This piece closes one bay of the walk-on floor in the base of a motion platform; 20 a year are needed, for a dusty hall. Measured from the machine's centre, x to the right and y to the rear, the neighbouring floor pieces meet it at the seam lines x = 0, x = 670 and y = −320, and a front piece begins at y = −1542. It lies on steel tubes 80 mm wide, their tops level, centred on x = 0, x = 670, y = −320 and y = −1212, and on one at x = 140 that runs forward from y = −1350. Those on x = 0 and x = 670 end at y = −1170. All are 40 mm high and lie on the hall floor. The tubes have M6 threads at (20, −950), (20, −550), (650, −950), (650, −550), (450, −340), (450, −1212) and (140, −1450). Cables rise at the front edge around x = 290 and need an opening at least 160 wide and 130 deep. A fitter may put 1 kN on one foot anywhere, and nothing may stand up to trip him.

The floor has to carry a foot and stay flat on top. I choose 6 mm S235 tread plate, laser-cut, because the outline and the cable opening come in one cut with no tooling.

The plate is 668 × 1219 mm, which leaves 2 mm at each seam between panels. The opening is 180 wide and 150 deep, with 40 mm corner radii so that it has no sharp notch. Seven holes of 6.6 mm are countersunk at 90° to 13.4 mm, and the screw heads finish flush.

The worst place is the front corner to the right of the opening. With nothing under it, it would reach 288 mm beyond the tube on a strip 289 wide: 1,000 × 288/(289 × 6²/6) = 166 MPa, below the 235 MPa yield. That is only the mean across the strip: a foot on the corner itself would also twist it, and its outer edge might then yield. It would also dip at least 7 mm there, so the next panel's edge would stand up by as much at the seam x = 670 and could trip the fitter.

So a 250 mm length of the frame's 80 × 40 × 6 tube is welded flat under the front edge from x = 400 to 650 and from y = −1530 to −1450. It stands on the hall floor, and cables can still pass behind it. The free span is then 198 mm. Even if only 100 mm of width carries the foot, that gives 1,000 × 198/4/(100 × 6²/6) = 83 MPa and a dip of 1,000 × 198³/(48 × 206,000 × 100 × 6³/12) = 0.4 mm.

Across the seam x = 670, the next panel's front corner overhangs by the same 288 mm. A foot there would dip it and leave this panel's edge standing up, so I ask that panel's designer for the same length of tube, from x = 690 to 940. The front piece's corner at x = 420 reaches 240 mm beyond the tube at x = 140. Even with its whole 508 mm length at work it would dip 1,000 × 240³/(3 × 206,000 × 508 × 6³/12) = 2.4 mm, and more with the foot on the corner. I ask its designer for a 50 mm length of the tube there, from x = 360 to 410 and from y = −1625 to −1545. Until both neighbours have their tubes, this panel's edge can still trip the fitter at those two corners.

CAD program (OpenSCAD, mm):

```openscad
// Right middle panel.

$fn = 96;

FOOT_R = 2000;                          // foot joints: radius, half the distance in a pair
FOOT_HALF = 245;
CLEAR = 6.6;                            // clearance hole for M6
SUNK_HEAD = 2.24;
FRAME = [80, 40, 6];                    // rectangular tube under the tread
SIDE_R = FOOT_R / 2 + FOOT_HALF * cos(30);
BEARER_X = [-130, 140];
TREAD_T = 6;                            // the rolled tread pattern is left off
FLOOR_R = 1540;
SEAM_Y = -320;
SEAM_X = 670;
SEAM_GAP = 2;
SEAM_SCREW = 20;
CABLE_SLOT = [290, 180, 150, 40];       // the slot is a notch at the tongue's seam: middle, width, depth, corner
SIDE_SCREWS = [450, 1300];
JOIST_SCREWS = [450, 1100];
FRONT_JOIST_SCREWS = [-950, -550];
BEARER_SCREWS = [-1900, -1600, -1450];
TREAD_SINK = 6 * SUNK_HEAD;
REST_X = [400, 650];                    // frame tube welded under the front edge, down to the hall floor: its ends, its middle
REST_Y = -1490;

eps = 0.01;

// Where the frame is tapped for this panel.
panel_screws = [
    [SIDE_SCREWS[0], -SIDE_R],
    [JOIST_SCREWS[0], SEAM_Y - SEAM_SCREW],
    for (x = [SEAM_SCREW, SEAM_X - SEAM_SCREW], y = FRONT_JOIST_SCREWS) [x, y],
    [BEARER_X[1], BEARER_SCREWS[2]],
];

// The part of the floor between the seams.
module panel_outline() {
    difference() {
        translate([SEAM_GAP / 2, -FLOOR_R])
            square([SEAM_X - SEAM_GAP, SEAM_Y - SEAM_GAP / 2 + FLOOR_R]);
        translate([CABLE_SLOT[0], -FLOOR_R])
            offset(r = CABLE_SLOT[3])
                square([CABLE_SLOT[1] - 2 * CABLE_SLOT[3], 2 * (CABLE_SLOT[2] - CABLE_SLOT[3])], center = true);
    }
}

module countersunk_hole(r, sink_r) {
    rotate_extrude()
        polygon([
            [0, -eps],
            [r, -eps],
            [r, TREAD_T - (sink_r - r)],
            [sink_r + eps, TREAD_T + eps],
            [0, TREAD_T + eps],
        ]);
}

module tread() {
    difference() {
        linear_extrude(TREAD_T)
            panel_outline();
        for (p = panel_screws)
            translate(p)
                countersunk_hole(CLEAR / 2, TREAD_SINK / 2);
    }
}

// Keeps the front corner from dipping under a foot.
module rest() {
    translate([REST_X[0], REST_Y, -FRAME[1] / 2])
        rotate([90, 0, 90])
            linear_extrude(REST_X[1] - REST_X[0])
                difference() {
                    square([FRAME[0], FRAME[1]], center = true);
                    square([FRAME[0] - 2 * FRAME[2], FRAME[1] - 2 * FRAME[2]], center = true);
                }
}

union() {
    tread();
    rest();
}
```
